The pump of a pool cleaner delivers 5 l/s upward. This tray collects the water under a separate cover; roughly a tenth goes to an outlet on each flank, taken together, and the rest leaves up through the cover.

Datum: middle plane x = 0, front axle y = 0, pool floor z = 0.
- Pump ring: top at z 190, 76 mm bore, axis at y 50; four legs at x ±42, y 24 and 76, with 4.2 mm screws from above.
- Cover: flat underside at z 227, with screw wells that end at z 204, at x ±75, y 92 and x ±58, y 126.
- Hull: inner walls at x ±152.5 (z 190) to ±153.8 (z 227), with outlets at y 108 to 176, z 193 to 226.
- Filter basket behind: front at y 149, sides at x ±121. It lifts out past the tray.
- Cable plugs in front: 26 mm across at (-83, 54), 16 mm at (82, 56), with cables rising from them.

30,000 a year.

The neighbours draw the plan. The tray is narrow round the pump, where the two plugs stand, and then widens in two arms that run out to the hull's walls and back beside the basket. Its rear edge lies at y 139, 10 mm clear of the basket. The ends follow the leaning walls with a gap of 0.45 mm, so it can be lowered in.

A notch at the top of each end wall, 36 mm wide and 4.5 mm high, meters the side flow. The hull's outlets end at z 226, 1 mm under the cover, so only 3.5 mm of that height is free. Both make 252 mm2, about a twelfth of a main outlet of some 3,000 mm2. At equal speeds that passes 0.4 l/s of the 5, and nearer 0.5 l/s as the main flow loses pressure on its way up: still roughly a tenth. Notches that start at z 221.5 would have 324 mm2 free. Changing the split later means changing only these notches.

The floor has the pump's 76 mm hole and four screw holes, so the long screws clamp tray and pump ring together. Four bosses rise to z 204 for the cover.

It is moulded in ABS with 2.5 mm walls, as it never sees the sun. The core comes from above, and the parting steps down round the notches, which saves slides.

The part in build123d (millimetres):

```python
"""Manifold. Two notches let about 0.5 l/s out at the hull's side outlets. The other 4.5 l/s leave upward by the main outlet of 2980 mm2, above the cover, and press the cleaner down with 6.8 N, or some 9 N as the jets contract."""

import math
from build123d import *

WALL = 2.5  # of the tray
HULL = 3  # wall of the hull
DRAFT = 0.6
CORNER = WALL / 2
PILOT = 3.35
CLEAR = 4.6
BOSS = 8.6
PILOT_DEPTH = 11.5
TUB_LOW, TUB_TOP = (24, 150, -8, 355.5), (234, 157, -10.5, 358)
FLOOR_Z, CREASE_Z = TUB_LOW[0], TUB_TOP[0]
PUMP_Y = 50
RING_D = 76
LEGS = [(x, PUMP_Y + y) for x in (-42, 42) for y in (-26, 26)]
MANIFOLD_Z, MANIFOLD_GAP, WEIR_Z, WEIR_Y = (190, 227), 0.45, 222.5, (128, 164)
MANIFOLD_PLAN = ((53, 3, 22), (60, 62, 20), (170, 114, 0), (170, 204, 0), (122, 139, 12))
MANIFOLD_SCREWS = ((-75, 92), (75, 92), (-58, 126), (58, 126))
Z = Vector(0, 0, 1)
FAR = 600


def tan(degrees):
    return math.tan(math.radians(degrees))


def block(x=(-FAR, FAR), y=(-FAR, FAR), z=(-FAR, FAR)):
    (x0, x1), (y0, y1), (z0, z1) = sorted(x), sorted(y), sorted(z)
    return Solid.make_box(x1 - x0, y1 - y0, z1 - z0, Plane((x0, y0, z0)))


def post(at, way, length, d, draft=DRAFT):
    """A round boss or core pin: d across at `at`, and growing along `way` by the draft."""
    plane = Plane(at, z_dir=way)
    return Solid.make_cone(d / 2, d / 2 + length * tan(draft), length, plane) if draft else Solid.make_cylinder(d / 2, length, plane)


def pilot(at, way, depth=PILOT_DEPTH, d=PILOT):
    return post(at, way, depth, d, -DRAFT)


def bore(at, way, length, d=CLEAR):
    return post(at, way, length, d, 0)


def outline(corners, inset=0.0, on=Plane.XY):
    """A closed outline through corners (u, v, radius), moved inward by inset."""
    spots = [Vector(c[0], c[1]) for c in corners]
    ring = list(zip(spots[-1:] + spots[:-1], spots, spots[1:] + spots[:1]))
    hand = math.copysign(1, sum(b.cross(c).Z for _, b, c in ring))
    ways = [((b - a).normalized(), (c - b).normalized()) for a, b, c in ring]
    ends, arcs = [], []
    for corner, spot, (come, go) in zip(corners, spots, ways):
        turn = math.atan2(come.cross(go).Z, come.dot(go))
        spot += Z.cross(come + go) * (hand * inset / (1 + come.dot(go)))
        r = max(corner[2] - inset * hand * math.copysign(1, turn), 0.6) if len(corner) > 2 and corner[2] else 0
        run = r * math.tan(abs(turn) / 2)
        ends.append((spot - come * run, spot + go * run))
        arcs.append([Edge.make_three_point_arc(ends[-1][0], spot + (go - come).normalized() * r * (1 / math.cos(turn / 2) - 1), ends[-1][1])] if r else [])
    return on * Wire([e for k, arc in enumerate(arcs) for e in (*arc, Edge.make_line(ends[k][1], ends[(k + 1) % len(ends)][0]))])


def oblong(half, y0, y1, r=0.0, x=0.0):
    return [(x + half, y0, r), (x + half, y1, r), (x - half, y1, r), (x - half, y0, r)]


def both(corners):
    """Corners on the +u side, completed by their mirror image."""
    return [*corners, *((-c[0], *c[1:]) for c in reversed(corners) if c[0])]


def prism(corners, start, end, draft=0.0, inset=0.0, on=Plane.XY):
    """The outline drawn from start to end along the plane's normal, shrinking by the draft on its way."""
    first = outline(corners, inset, on.offset(start))
    if not draft:
        return Solid.extrude(Face(first), on.z_dir * (end - start))
    return Solid.make_loft([first, outline(corners, inset + abs(end - start) * tan(draft), on.offset(end))], True)


def corners(shape, hand, z=None):
    """The sharp inside (hand = -1) or outside (1) corners of a shape; with z, those that lie at that level."""
    sides = {}
    for face in shape.faces():
        for edge in face.edges():
            if z is None or all(abs((edge @ k).Z - z) < 0.01 for k in (0, 0.5, 1)):
                sides.setdefault(edge, []).append(face.normal_at(edge @ 0.5))
    return ShapeList(edge for edge, normals in sides.items() if len(normals) == 2 and hand * normals[0].cross(normals[1]).dot(edge % 0.5) > 0.4)


def inside_corners(part, z=None):
    return corners(part, -1, z)


def tub_side(z):
    return TUB_LOW[1] + (TUB_TOP[1] - TUB_LOW[1]) * (z - FLOOR_Z) / (CREASE_Z - FLOOR_Z)


def manifold_form(inset=0.0):
    low, top = MANIFOLD_Z
    return prism(both(MANIFOLD_PLAN), top, low + inset, DRAFT, inset)


def manifold_ends(inset=0.0):
    low, top = MANIFOLD_Z
    return prism(both([(tub_side(z) - HULL - MANIFOLD_GAP - inset, z) for z in (low, top + WALL)]), -300, 100, on=Plane.XZ)


def manifold_bore():
    return bore((0, PUMP_Y, MANIFOLD_Z[0]), Z, WALL, RING_D)


def weir_notch():
    return prism(oblong(200, *WEIR_Y), WEIR_Z, MANIFOLD_Z[1] + 1, -3)


low = MANIFOLD_Z[0]
with BuildPart() as tray:
    add(manifold_form() & manifold_ends())
    weirs = block(z=(low, FAR)).cut(manifold_ends(WALL), weir_notch())
    add(manifold_form(WALL).cut(weirs, *(post((x, y, low + 14), -Z, 13, BOSS) for x, y in MANIFOLD_SCREWS)), mode=Mode.SUBTRACT)
    fillet(inside_corners(tray.part, low + WALL), CORNER)
    add([manifold_bore(), *(bore((x, y, low), Z, WALL) for x, y in LEGS), *(pilot((x, y, low + 14), -Z, 12) for x, y in MANIFOLD_SCREWS)], mode=Mode.SUBTRACT)

result = tray.part
```
